- Turns a winch's shaft by hand; a rotating grip stands at its outer end.
- Shaft end: a square, 13.85 mm across flats and 5.5 mm long, in front of a 19.9 mm shoulder. A washer and an M12 nut hold the arm on.
- Torque needed: 40 N m, with no more than 220 N from the hand.
- Worst pull: 250 N, square to the arm, in the middle of a 109 mm grip.
- Grip pin: 14 mm shank with a 10 mm tail, fixed to the arm for good.
- Behind the arm, the frame wall is 37 mm from the shoulder. The crank swings below the frame's base, so knuckles pass the post or edge that the winch is bolted to on every turn.
- Used in rain and salt spray, often dropped. Make 6,000 a year.

At 220 N, 40 N m needs at least 182 mm of radius. The arm has 210 mm, which brings the pull to 190 N.

It is a flat bar of 304, pierced and blanked and then bent twice. At 6 mm thick it stands 0.5 mm past the end of the square, so the nut clamps the arm. At 24 mm wide, 250 N bends it with 84 MPa beside the eye. The grip's overhang also twists it, with about 75 MPa of shear. Together that is about 155 MPa, against a yield of 230 MPa.

The bar widens to a 32 mm eye round the 14 mm square hole, where the hole would otherwise leave only 5 mm a side. The outer end is rounded and has a 10 mm hole for the pin's tail.

Two 30° bends set the outer length 15 mm further out, so the grip starts 58 mm from the frame wall. They begin 33 mm from the shaft, clear of the eye and the nut.

The model, in CadQuery:

```python
"""Crank arm.

The origin is on the shaft's axis, at the shoulder. z points toward the frame, so the arm lies at negative z.
"""

from math import radians, sqrt, tan
import cadquery as cq

PLAY = 0.15
ARM_T = 6
ARM_DRIVE = (19.5, 14)
CRANK_R, ARM_W, ARM_TIP, ARM_END_R, ARM_CORNER = 210, 24, 15, 22, 5
ARM_EYE, OFFSET, OFFSET_AT, OFFSET_ANGLE, OFFSET_R = 16, 15, 36, 30, 8
SPINDLE_TAIL = 10


def arm_outline(length, depth):
    """The arm seen from above, with its holes, cut down to a depth."""
    corner_y = length + ARM_TIP - ARM_END_R + sqrt(ARM_END_R**2 - (ARM_W / 2) ** 2)
    eye = cq.Workplane("XY").circle(ARM_EYE).extrude(-depth)
    drive = (
        cq.Workplane("XY")
        .rect(ARM_DRIVE[1], ARM_DRIVE[1])
        .extrude(-depth)
        .edges("|Z")
        .fillet(2 * PLAY)
    )
    spindle = cq.Workplane("XY").center(0, length).circle(SPINDLE_TAIL / 2).extrude(-depth)
    return (
        cq.Workplane("XY")
        .moveTo(-ARM_W / 2, 0)
        .lineTo(-ARM_W / 2, corner_y)
        .threePointArc((0, length + ARM_TIP), (ARM_W / 2, corner_y))
        .lineTo(ARM_W / 2, 0)
        .close()
        .extrude(-depth)
        .union(eye)
        .edges("|Z")
        .filter(lambda e: e.Center().y > 1)
        .fillet(ARM_CORNER)
        .cut(drive)
        .cut(spindle)
    )


run = OFFSET / tan(radians(OFFSET_ANGLE))
miter = ARM_T / 2 * tan(radians(OFFSET_ANGLE / 2))

# corners of the formed sheet, as (y, z)
top_1 = (OFFSET_AT + miter, 0)
top_2 = (OFFSET_AT + run + miter, -OFFSET)
bottom_1 = (OFFSET_AT - miter, -ARM_T)
bottom_2 = (OFFSET_AT + run - miter, -OFFSET - ARM_T)

# the sheet runs past the outline at both ends
start = -ARM_EYE - ARM_T
end = CRANK_R + ARM_TIP + ARM_T


def bend(corner):
    return cq.selectors.NearestToPointSelector((0, *corner))


sheet = (
    cq.Workplane("YZ")
    .polyline(
        [
            (start, 0),
            top_1,
            top_2,
            (end, -OFFSET),
            (end, -OFFSET - ARM_T),
            bottom_2,
            bottom_1,
            (start, -ARM_T),
        ]
    )
    .close()
    .extrude(ARM_W, both=True)
    .edges(bend(top_1) + bend(bottom_2))
    .fillet(OFFSET_R + ARM_T)
    .edges(bend(bottom_1) + bend(top_2))
    .fillet(OFFSET_R)
)

result = sheet.intersect(arm_outline(CRANK_R, OFFSET + ARM_T))
```
